A powered knee brace pushes on the wearer's left lower leg through this part, which lies in front of the shin and is closed behind the calf by two 38 mm webbing straps, centred 103.5 and 276 mm below the knee's axis. It is carried on the outer side of the leg by two slide carriages, each with four M3 threads 15 mm apart across and 10 mm along, centred 81.5 and 110.5 mm below that axis; a fixed 4 mm pin, 14 mm behind their middle line and 86 mm down, must end the slide's travel at 8 mm each way. Each strap's buckle sits at the inner front on two M3 screws, 15 mm above and below the strap's middle. The limb is about 100 mm across under 4 mm of padding and tape, the knee's peak torque puts 61 N fore or aft on the lower strap, sweat is constant, and 100 are made a year.

The shell must be stiff, thin and open at the back. Sheet 6061-T6, 2.5 mm thick, is cut flat, rolled to a 53 mm radius, drilled and anodised.

Two bands, 65 and 58 mm high, carry the straps, and a bridge down the front joins them. Only the upper band is screwed to the carriages, so the lower strap's load climbs the bridge and twists that band. At the inside corner, 40 degrees round the limb, the twist is about 61 N × 0.173 m × sin 40° = 6.8 N m. In a 65 × 2.5 mm strip that gives 50 MPa of shear. This corner gets a 30 mm radius; the others have 12 mm.

Three windows, 35 × 50 mm, keep metal off the crest of the shin bone for 150 of the shell's 234 mm. Two 10 mm bars between them, the top 51 mm and the bottom 13 mm still cross it, over the padding.

The straps pass through 3 × 41 mm slots at the rear edge. A slot 20 mm long gives the 4 mm pin its 16 mm of travel. The carriage screws are countersunk from inside, under the padding.

The part in CadQuery (millimetres):

```python
"""Left shin shell."""

import math
import cadquery as cq

SHIN_FLOAT = 8  # each way
CLEAR = {2: 2.2, 2.5: 2.9, 3: 3.4, 4: 4.5, 5: 5.5}
SINK = 2.24  # ISO 10642 head, in diameters
WEB_W = 38
DOWEL_D = 4
RAIL_Y = -96
CARRIAGE_Y = (RAIL_Y - 14.5, RAIL_Y + 14.5)
CARRIAGE_SCREWS = [(x, y) for x in (-7.5, 7.5) for y in (-5, 5)]
FLOAT_PIN_X = 14
FLOAT_PIN_Y = -86
SHIN_FORM = (53, 138, 11, 50, 53, 90)
SHIN_T = 2.5
SHIN_BANDS = [(-305, -247, -167, 16), (-247, -136, -142, -48), (-136, -71, -167, 39)]  # from z, to z, from length, to length
SHIN_WINDOWS = [(z, z + 50, -115, -80) for z in (-292, -232, -172)]  # where they lie, no metal crosses the shin bone's crest
SHIN_GUSSETS = [(SHIN_BANDS[1][3], SHIN_BANDS[1][1], 30)]  # length, z and radius of the corner that the knee's torque runs round, under the padding
SHELL_CORNER = 12
WINDOW_CORNER = 10
EYE_BAR = 6
EYE_SLOT = 3
BUCKLE_L = 26
BUCKLE_SCREW = 15
STRAPS = {"Upper calf strap": SHIN_BANDS[2],
          "Lower calf strap": SHIN_BANDS[0]}


def polar(r, angle, about=(0, 0)):
    return about[0] + r * math.cos(math.radians(angle)), about[1] + r * math.sin(math.radians(angle))


def bend_lines(form):
    """The lengths at which the front bend ends and begins, and the rear one begins and ends."""
    front, turn, ahead, behind, rear, rear_turn = form
    return -ahead - math.radians(turn) * front, -ahead, behind, behind + math.radians(rear_turn) * rear


def round_limb(form, length, out=0.0):
    """The place so far along a shell's inner face, and so far out from it."""
    front, turn, ahead, behind, rear, rear_turn = form
    if length > behind:
        angle = min(rear_turn, math.degrees((length - behind) / rear))
        return polar(length - behind - math.radians(angle) * rear, angle, polar(rear + out, angle - 90, (behind, rear)))
    angle = min(turn, max(0, math.degrees((-ahead - length) / front)))
    return polar(-ahead - length - math.radians(angle) * front, 180 - angle, polar(front + out, -90 - angle, (-ahead, front)))


def on_shell(form, length, z):
    """A plane on the inner face, with Z inward, X toward the buckle's end and Y up."""
    (x, y), (ox, oy) = round_limb(form, length), round_limb(form, length, 1)
    return cq.Plane(origin=(x, y, z), xDir=(oy - y, x - ox, 0), normal=(x - ox, y - oy, 0))


def wrap(form, bands, inner, outer, corner=0.0):
    """A sheet round the limb, made of bands, with all corners rounded."""
    lines = bend_lines(form)
    sheet = cq.Workplane()
    for z0, z1, start, end in bands:
        knots = [start, *(line for line in lines if start < line < end), end]
        profile = cq.Workplane("XY", origin=(0, 0, z0)).moveTo(*round_limb(form, start, outer))
        for out, path in ((inner, knots), (outer, knots[::-1])):
            profile = profile.lineTo(*round_limb(form, path[0], out))
            for a, b in zip(path, path[1:]):
                middle = (a + b) / 2
                if lines[0] < middle < lines[1] or lines[2] < middle < lines[3]:
                    profile = profile.threePointArc(round_limb(form, middle, out), round_limb(form, b, out))
                else:
                    profile = profile.lineTo(*round_limb(form, b, out))
        sheet = sheet.union(profile.close().extrude(z1 - z0))
    if corner:
        tips = [(*round_limb(form, length, (inner + outer) / 2), z) for z0, z1, *ends in bands for length in ends for z in (z0, z1)]
        sheet = sheet.edges().filter(lambda e: any(math.dist(e.Center().toTuple(), tip) < 0.01 for tip in tips)).fillet(corner)
    return sheet


def strap_places(strap):
    """A strap's z, and the lengths to its buckle's middle and to the slot that it is drawn through."""
    z0, z1, start, end = STRAPS[strap]
    return (z0 + z1) / 2, start + 1 + BUCKLE_L / 2, end - EYE_BAR - EYE_SLOT / 2


def buckle_screws(*straps):
    return [(buckle, z + side * BUCKLE_SCREW, 3) for z, buckle, _ in map(strap_places, straps) for side in (-1, 1)]


def strap_slots(*straps):
    return [(slot, z, EYE_SLOT, WEB_W + EYE_SLOT) for z, _, slot in map(strap_places, straps)]


CALF_STRAPS = ["Upper calf strap", "Lower calf strap"]
SHIN_SCREWS = [(x, middle + y) for middle in CARRIAGE_Y for x, y in CARRIAGE_SCREWS]
FLOAT_SLOT = FLOAT_PIN_X, FLOAT_PIN_Y, DOWEL_D + 0.6, 2 * SHIN_FLOAT + DOWEL_D
SHIN_SHELL = SHIN_FORM, SHIN_BANDS, SHIN_GUSSETS, SHIN_WINDOWS, SHIN_T, [FLOAT_SLOT] + strap_slots(*CALF_STRAPS), [(x, y, 3) for x, y in SHIN_SCREWS] + buckle_screws(*CALF_STRAPS)


def corner_gusset(form, thickness, length, z, radius):
    """Fills the inside corner under a band to a wide radius."""
    patch = wrap(form, [(z - radius, z, length, length + 2 * radius)], 0, thickness)
    corner = (
        cq.Workplane(on_shell(form, length, z))
        .workplane(offset=-2 * radius)
        .lineTo(-radius, 0)
        .threePointArc(polar(radius, 45, (-radius, -radius)), (0, -radius))
        .close()
        .extrude(4 * radius)
    )
    return patch.intersect(corner)


def limb_shell(form, bands, gussets, windows, thickness, slots, screws):
    """Rolled aluminium, as it carries the knee's torque to the limb."""
    shell = wrap(form, bands, 0, thickness, SHELL_CORNER)
    for corner in gussets:
        shell = shell.union(corner_gusset(form, thickness, *corner))
    shell = shell.cut(wrap(form, windows, -1, thickness + 1, WINDOW_CORNER))
    for length, z, width, height in slots:
        slot = (
            cq.Workplane(on_shell(form, length, z))
            .workplane(offset=-thickness - 1)
            .slot2D(height, width, 90)
            .extrude(2 * (thickness + 1))
        )
        shell = shell.cut(slot)
    for length, z, d in screws:
        shell = (
            shell.copyWorkplane(cq.Workplane(on_shell(form, length, z)))
            .pushPoints([(0, 0)])
            .cskHole(CLEAR[d], d * SINK, 90)
        )
    return shell


result = limb_shell(*SHIN_SHELL)
```
